- Job: the turning half of a non-contact, grease-filled shaft seal in a split bearing housing. It also flings off dirt outside.
- Axial datum: the housing's outer face. Going inward, a land of 67 mm bore runs from 0 to 5 mm, a groove of 75.5 mm diameter from 5 to 10 mm, then another 67 mm land.
- Outside, a guard starts 8 mm from the datum.
- Shaft: plain, 50 h9 (+0/-0.062 mm). The ring slides on before the housing closes.
- Drive: a silicone tube, 4 mm outside with a 1 mm wall, squeezed about 15% between ring and shaft. It is pushed in from outside with the housing closed, and must stay in.
- Motion: 4,000 rpm; shaft up to 0.25 mm off centre and tilted 0.3°; some axial float.
- Load: 50 N axially from the housing.
- Grit, rain splashes, -30 to 130 °C.
- 5,000 a year, at about €8 each.

Loads are small and the price is low, so this is grey iron: a plain sand-cast ring, turned all over and oiled. Steel bar would lose its whole core as chips.

The radial gap is 0.5 mm. Shaft offset takes 0.25 mm and play in the 50.2 mm bore up to 0.13 mm, which leaves 0.12 mm. Collar and channel floor are therefore 66 mm in diameter and the narrow rib 74.5 mm. That rib is 3.6 mm wide, for 0.7 mm of float each side; tilt uses 0.2 mm. The channel, 6.4 mm wide, clears the outer land, and a 75.5 mm rib outside covers the gap's mouth.

A 15% squeeze leaves the tube 3.4 mm, so its groove is 56.8 mm in diameter. At 6.4 mm wide it lets the tube spread to 4.3 mm. The lip's 54.5 mm bore leaves a 2.25 mm slot: the tube passes folded to 2 mm, then springs back behind it. Edges are broken 0.2 mm to spare the tube.

CAD program (build123d, mm):

```python
"""Labyrinth ring about X, which runs outwards from the collar's inner end at X = 0.

With the narrow rib midway in its groove, the housing's outer face is at X = 14.1.
"""

from build123d import *

SHAFT_D = 50
LAND_D = 67
SEAL_GROOVE_D = 75.5
SEAL_GROOVE_W = 5
RADIAL_GAP = 0.5  # to lands and groove; 0.3 degrees of shaft tilt take half of it
AXIAL_GAP = 0.7  # each side of the narrow rib
BORE_PLAY = 0.2  # on the diameter
BORE_D = SHAFT_D + BORE_PLAY
WIDTH = 20
COLLAR_D = LAND_D - 2 * RADIAL_GAP  # collar and channel floor run under the lands
COLLAR_W = 4.8
NARROW_RIB_D = SEAL_GROOVE_D - 2 * RADIAL_GAP  # runs in the seal groove
NARROW_RIB_W = SEAL_GROOVE_W - 2 * AXIAL_GAP
WIDE_RIB_D = 75.5  # flings dirt off outside the housing
WIDE_RIB_W = 5.2
GROOVE_D = 56.8
GROOVE_W = 6.4
LIP_D = 54.5  # the cord is fed in through the slot between lip and shaft
LIP_W = 1.5
EDGE_BREAK = 0.2  # spares the cord and the fitter's hands
COLLAR_ROOT_R = 0.4  # the turning tool's nose
CHANNEL_TO = WIDTH - WIDE_RIB_W
GROOVE_TO = WIDTH - LIP_W
GROOVE_FROM = GROOVE_TO - GROOVE_W


def band(start, width, diameter, mode=Mode.ADD):
    """One step of a half section about X, from the axis out to its diameter."""
    with Locations((start, 0)):
        Rectangle(width, diameter / 2, align=Align.MIN, mode=mode)


with BuildPart() as ring:
    with BuildSketch():
        band(0, WIDTH, COLLAR_D)
        band(COLLAR_W, NARROW_RIB_W, NARROW_RIB_D)
        band(CHANNEL_TO, WIDE_RIB_W, WIDE_RIB_D)
        band(0, WIDTH, BORE_D, Mode.SUBTRACT)
        band(GROOVE_FROM, GROOVE_W, GROOVE_D, Mode.SUBTRACT)
        band(GROOVE_TO, LIP_W, LIP_D, Mode.SUBTRACT)
    revolve(axis=Axis.X)
    circles = ring.edges().filter_by(GeomType.CIRCLE)
    roots = circles.filter_by(lambda edge: round(2 * edge.radius, 2) in (COLLAR_D, GROOVE_D) and edge.arc_center.X > EDGE_BREAK)
    chamfer(circles - roots, EDGE_BREAK)
    fillet(roots.sort_by(Axis.X)[0], COLLAR_ROOT_R)

result = ring.part
```
